Please design the cover for the air outlet of an outdoor camera housing on a tractor. Warm air leaves at 12 l/s through an opening 87 mm wide and 82 high in an upright wall.

With the opening's centre as datum, four M4 threads sit in the wall at 44 mm to each side and 54.5 mm above and below. The duct behind has a flat floor, level with the opening's lower edge, 41 mm below the centre. Any water on it has to drain out past your part.

Rain falls from above and is thrown sideways by the tractor's movement. The free area should be no less than 4,500 mm², so as not to choke the fan. We make 100 housings a year, one outlet each.

Slats that hang outward shed rain and let air out beneath them. I punch and lance them from one 1.5 mm 5052 sheet on a turret press: three edges are cut and the slat is bent about the fourth, with nothing to weld or rivet.

There are five slats, 88 mm long and 13 wide, at 17.5 mm pitch. Each stands out at 63° from the sheet. The gap under a slat, measured square from its underside to the opening's lower edge, is 13 × sin 63° − 0.75 × cos 63° − 0.75 = 10.5 mm, so the free area is 5 × 88 × 10.5 = 4,620 mm², which meets your 4,500. At 55° the gap would be only 9.5 mm and the free area 5 × 88 × 9.5 = 4,180 mm², 320 short.

The lowest opening ends 41.5 mm below the centre, half a millimetre under the duct's floor, so water runs out instead of pooling. The plate is 102 × 124 mm and covers the wall round the opening. Four 4.5 mm holes take the screws. Powder coating protects it.

The part in OpenSCAD (millimetres):

```openscad
/* Louvre. */

$fn = 96;

CLEAR_4 = 4.5;  // clearance hole
HOLDER_SCREWS = [88, 109];  // their nuts stand 8 clear of the duct
LOUVRE_W = 102;
LOUVRE_H = 124;
LOUVRE_T = 1.5;
// they hang outward and shed rain; the lowest opening reaches under the duct's floor
SLATS = 5;
SLAT_L = 88;
SLAT_W = 13;
SLAT_RISE = 63;
SLAT_PITCH = 17.5;

module corners(size) {
    for (k = [-1, 1], i = [-1, 1])
        translate([i * size[0] / 2, k * size[1] / 2])
            children();
}

module slat_rows() {
    for (i = [0 : SLATS - 1])
        translate([0, (i - (SLATS - 1) / 2) * SLAT_PITCH])
            children();
}

module plate() {
    linear_extrude(LOUVRE_T)
        difference() {
            square([LOUVRE_W, LOUVRE_H], center = true);
            slat_rows()
                square([SLAT_L, SLAT_W], center = true);
            corners(HOLDER_SCREWS)
                circle(d = CLEAR_4);
        }
}

module slat() {
    rotate([90, 0, 90])
        linear_extrude(SLAT_L, center = true)
            translate([SLAT_W / 2, LOUVRE_T / 2]) {
                circle(d = LOUVRE_T);
                rotate(180 - SLAT_RISE)
                    translate([0, -LOUVRE_T / 2])
                        square([SLAT_W, LOUVRE_T]);
            }
}

union() {
    plate();
    slat_rows()
        slat();
}
```
